In a robot joint, this part closes the motor's room and holds the rotor's rear bearing on the axis. Heights are from the ledge in the housing on which it rests.

- Housing: bore 115.05 mm below the ledge, 138 mm above it; three M4 threads on a 126 mm circle at 75°, 180° and 285°.
- Motor windings end 3 mm below the ledge; a turning brake plate starts 7 mm above.
- Bearing: 37 mm outside, 7 mm wide, from -2 to +5 mm. A ring from below clamps it, with three M3 on a 43 mm circle at 30°, 150° and 270°.
- Circuit board pillars: M3 on a 104 mm circle, same angles.
- Motor lead plug: 8.5 mm hole, radius 51.5 mm, at 90°.
- Brake pin: 4 mm, sliding, radius 38 mm, at 210°; side load 160 N.
- Axial load on the bearing: 330 N.
- 600 a year.

The air gap depends on how true the bearing sits to the housing. Pilot and bearing seat are therefore turned in one chucking, from 6061.

The pilot is 115 mm across, with 0.05 mm of play in the bore, and enters the housing by 1.8 mm, which leaves 1.2 mm over the windings. The flange above it is 6.5 mm thick and stays 0.5 mm under the brake plate.

The bearing enters from below against a lip 1.5 mm thick. Its seat is 6.8 mm deep for a 7 mm bearing, so the clamp ring presses on the bearing and not on the cover. The 330 N puts 110 N on each of the three M3. Their heads are countersunk, to lie flush under the brake.

The pin's hole is 4.2 mm and runs through the full 8.3 mm, to guide the pin against its side load.

The model, in build123d:

```python
"""Large motor cover. Holds the rear rotor bearing, which locates the rotor both ways, and guides the brake pin.
z = 0 is the joint's output face, so the ledge on which the cover rests is at z = 120; the brake lies above."""

import math
from dataclasses import dataclass
from build123d import *

COLLAR = 11
RIM_SLANT = 12
PCB_T = 1.6
CARRIER_T = 3
LID_ROOM = 6.9
NIP = 0.1
RING_NUT_H = 3
SHIM_T = 0.2
BEARING_LIP = 1.5
BRAKE_PLATE_T = 1.5
STAR_T = 2
SPRING_SQUEEZE = 0.35
PIN_D = 4
READER_GAP = 1.4
DISC_LIP = 0.5
TUBE_STEP = 0.5
TUBE_PITCH = 0.5
TUBE_PILOT = 3
GASKET_W = 3.5
PILLAR_ANGLES = (30, 150, 270)
COVER_ANGLES = (75, 180, 285)
SOLENOID_ANGLE = 210
LEAD_ANGLE = 90
LEAD_STEP = 5.8


@dataclass(frozen=True)
class Size:
    """A joint module. Its axis is z, from the output face toward the lid."""
    name: str  # the parts of the drive
    shell: str  # the housing
    r: float  # barrel radius
    port_z: float
    port_x: float
    lid_wall: float
    lid_edge: float
    room_r: float  # bore under the lid
    radial: int  # M4 screws round a spigot
    ring_t: float
    ring_screws: tuple  # circle, count, thread, length
    roller: tuple  # crossed roller bearing: bore, outside, width
    seal: tuple
    hub_t: float
    flange_screws: tuple
    gear: int
    gear_d: float
    gear_w: float
    gear_l: float
    cup_d: float
    cup_screws: tuple
    gear_screws: tuple
    web_t: float
    stator: tuple  # bore, outside, length
    rotor_bore: float
    lead_r: float  # where the stator's leads rise to the phase plug
    bearing: tuple  # bore, outside, width, number
    shaft_end: float
    shaft_bore: float
    wire_tube: tuple  # outside, wall
    cover_screws: tuple  # circle, thread
    pillar_r: float
    riser: float  # from motor cover to board
    pillar: float  # from board to carrier
    tube_bearing: tuple  # bore, outside, number
    pin_r: float
    brake: tuple  # the star's bore and the friction plates' diameter
    spring: tuple  # disc spring: outside, bore, thickness, free height, and its force in N as fitted
    disc: tuple  # encoder discs: outside, and the radius midway between their two tracks
    cup_pilot: float
    dowel_l: float
    post: float = 0  # from carrier to lid
    gasket_w: float = GASKET_W  # the large lid's rounded edge draws its rim inward at the nose, so its gasket is wider
    wire_inset: float = 2.5  # from the bore under the lid to the wires that go down to the side port

    collar_r = property(lambda s: s.r - 2.5)
    socket_r = property(lambda s: s.r - 7.5)
    pocket_r = property(lambda s: s.r - 10.5)
    recess_r = property(lambda s: s.r - 21.5)
    flange_recess_r = property(lambda s: (s.flange_screws[0] + CAP_HEAD[s.flange_screws[2]]) / 2 + 2.5)
    roller_top = property(lambda s: s.ring_t + s.roller[2])
    hub_z = property(lambda s: s.ring_t + 3)
    hub_top = property(lambda s: s.roller_top + s.hub_t)
    gear_top = property(lambda s: s.hub_top + s.gear_l)
    gear_z = property(lambda s: s.gear_top - s.gear_w)
    web_top = property(lambda s: s.gear_top + s.web_t)
    front_z = property(lambda s: s.web_top - s.bearing[2])
    stator_z = property(lambda s: s.web_top + 1)
    stator_top = property(lambda s: s.stator_z + s.stator[2])
    ledge = property(lambda s: s.stator_top + 3)
    rear_z = property(lambda s: s.ledge - 2)
    rear_top = property(lambda s: s.rear_z + s.bearing[2])
    cover_z = property(lambda s: s.rear_z + 2 * NIP)
    cover_top = property(lambda s: s.rear_top + BEARING_LIP)
    plate_z = property(lambda s: s.cover_top + 0.5)
    star_z = property(lambda s: s.plate_z + BRAKE_PLATE_T)
    star_r = property(lambda s: s.pin_r - PIN_D / 2 - 0.7)
    spring_z = property(lambda s: s.star_z + STAR_T + BRAKE_PLATE_T)
    step_z = property(lambda s: s.plate_z - 0.5)
    clutch_z = property(lambda s: s.spring_z + s.spring[3] - SPRING_SQUEEZE)
    shaft_top = property(lambda s: s.board_z - READER_GAP - DISC_LIP)
    pilot_d = property(lambda s: s.shaft_end - 1)
    x_ring_z = property(lambda s: s.stator_top - 5)
    generator_z = property(lambda s: s.gear_z + 2)
    shaft_low = property(lambda s: s.generator_z - RING_NUT_H - 0.5)
    cup_z = property(lambda s: s.hub_top + SHIM_T)
    board_z = property(lambda s: s.cover_top + s.riser)
    board_top = property(lambda s: s.board_z + PCB_T)
    board_r = property(lambda s: s.room_r - 2)
    disc_z = property(lambda s: s.board_top + READER_GAP)
    tube_z = property(lambda s: s.hub_z + 1.5)
    neck_d = property(lambda s: s.wire_tube[0] - TUBE_STEP)
    neck_z = property(lambda s: s.disc_z + TUBE_PILOT)
    thread_z = property(lambda s: s.neck_z + 3 * TUBE_PITCH)
    terminal_x = property(lambda s: s.disc[0] / 2 + 7.5)
    carrier_z = property(lambda s: s.board_top + s.pillar)
    carrier_top = property(lambda s: s.carrier_z + CARRIER_T)
    top = property(lambda s: s.carrier_top + s.post + LID_ROOM)
    tip = property(lambda s: s.port_x - COLLAR)
    rim_z = property(lambda s: round(s.port_z + s.r + 0.5 - s.tip * math.tan(math.radians(RIM_SLANT))))
    lead_pad_r = property(lambda s: s.lead_r + LEAD_STEP)


LARGE = Size("Large", "Large", r=75, port_z=85, port_x=90, lid_wall=2.5, lid_edge=11, room_r=69, radial=12, ring_t=8, ring_screws=(132, 16, 4, 16), roller=(80, 120, 16), seal=(95, 110), hub_t=6,
             flange_screws=(64, 8, 6), gear=32, gear_d=110, gear_w=20, gear_l=37, cup_d=82, cup_screws=(40, 8, 6), gear_screws=(100, 12, 5), web_t=13, stator=(70, 115, 36), rotor_bore=44, lead_r=51.5,
             bearing=(25, 37, 7, 6805), shaft_end=22, shaft_bore=19, wire_tube=(18, 1), cover_screws=(126, 4), pillar_r=52, riser=16, pillar=11, tube_bearing=(20, 27, 6704), pin_r=38,
             brake=(36, 48), spring=(45, 22.4, 1.25, 2.85, 710), disc=(56, 24.3), cup_pilot=26, dowel_l=12, gasket_w=5.5)
CLEAR = {3: 3.4, 4: 4.5, 5: 5.5, 6: 6.6, 8: 9, 10: 11}
CAP_HEAD = {3: 5.5, 4: 7, 5: 8.5, 6: 10, 8: 13}
SUNK_HEAD = 2.24
Z = Vector(0, 0, 1)
CUT = Mode.SUBTRACT
HANGING = (Align.CENTER, Align.CENTER, Align.MAX)


def at(x, y, z, out=Z):
    """A place on a face whose normal is out."""
    return Plane((x, y, z), z_dir=out).location


def polar(r, angle):
    return r * math.cos(math.radians(angle)), r * math.sin(math.radians(angle))


def circle_of(d, angles, z, out=Z):
    """Places on a bolt circle: at the angles given, or so many, evenly spaced and half a step off x."""
    if isinstance(angles, int):
        angles = [(k + 0.5) * 360 / angles for k in range(angles)]
    return [at(*polar(d / 2, a), z, out) for a in angles]


def outline(points, plane=Plane.XY):
    """A polygon. A third number rounds that corner or, if negative, chamfers it."""
    with BuildSketch(plane) as sketch:
        Polygon(*[p[:2] for p in points], align=None)
        for u, v, size in (p for p in points if len(p) > 2 and p[2]):
            corner = sketch.vertices().sort_by_distance((u, v, 0))[0]
            fillet(corner, size) if size > 0 else chamfer(corner, -size)
    return sketch.sketch


def turned(points, mode=Mode.ADD, place=Location()):
    """A half section of (radius, z), revolved."""
    revolve(outline(points, Plane(place * Plane.XZ.location)), Axis(place.position, Plane(place).z_dir), mode=mode)


def holes(places, d, depth):
    with Locations(*places):
        Cylinder(d / 2, depth, align=HANGING, mode=CUT)


def countersunk(places, m, depth, sink=0.0):
    holes(places, CLEAR[m], depth)
    with Locations(*places):
        Cone(1, SUNK_HEAD * m / 2 + sink, SUNK_HEAD * m / 2 + sink - 1, align=HANGING, mode=CUT)


def lead_place(s):
    return at(*polar(s.lead_r, LEAD_ANGLE), s.cover_top)


def cap_screws(s, z):
    return circle_of(s.bearing[1] + 6, PILLAR_ANGLES, z)


def solenoid_place(s, z):
    return at(*polar(s.pin_r, SOLENOID_ANGLE), z)


s = LARGE

ball, pilot, deep = s.bearing[1] / 2, s.stator[1] / 2, s.cover_top - s.cover_z
with BuildPart() as cover:
    turned([(ball, s.cover_z, -0.4), (pilot, s.cover_z, -0.4), (pilot, s.ledge), (s.room_r - 0.3, s.ledge), (s.room_r - 0.3, s.cover_top, -0.5), (ball - BEARING_LIP, s.cover_top), (ball - BEARING_LIP, s.rear_top), (ball, s.rear_top)])
    holes(circle_of(s.cover_screws[0], COVER_ANGLES, s.cover_top), CLEAR[s.cover_screws[1]], s.cover_top - s.ledge)
    holes(circle_of(2 * s.pillar_r, PILLAR_ANGLES, s.cover_top), 3, deep)
    countersunk(cap_screws(s, s.cover_top), 3, deep)
    holes([lead_place(s)], 8.5, deep)
    holes([solenoid_place(s, s.cover_top)], PIN_D + 0.2, deep)

result = cover.part
```
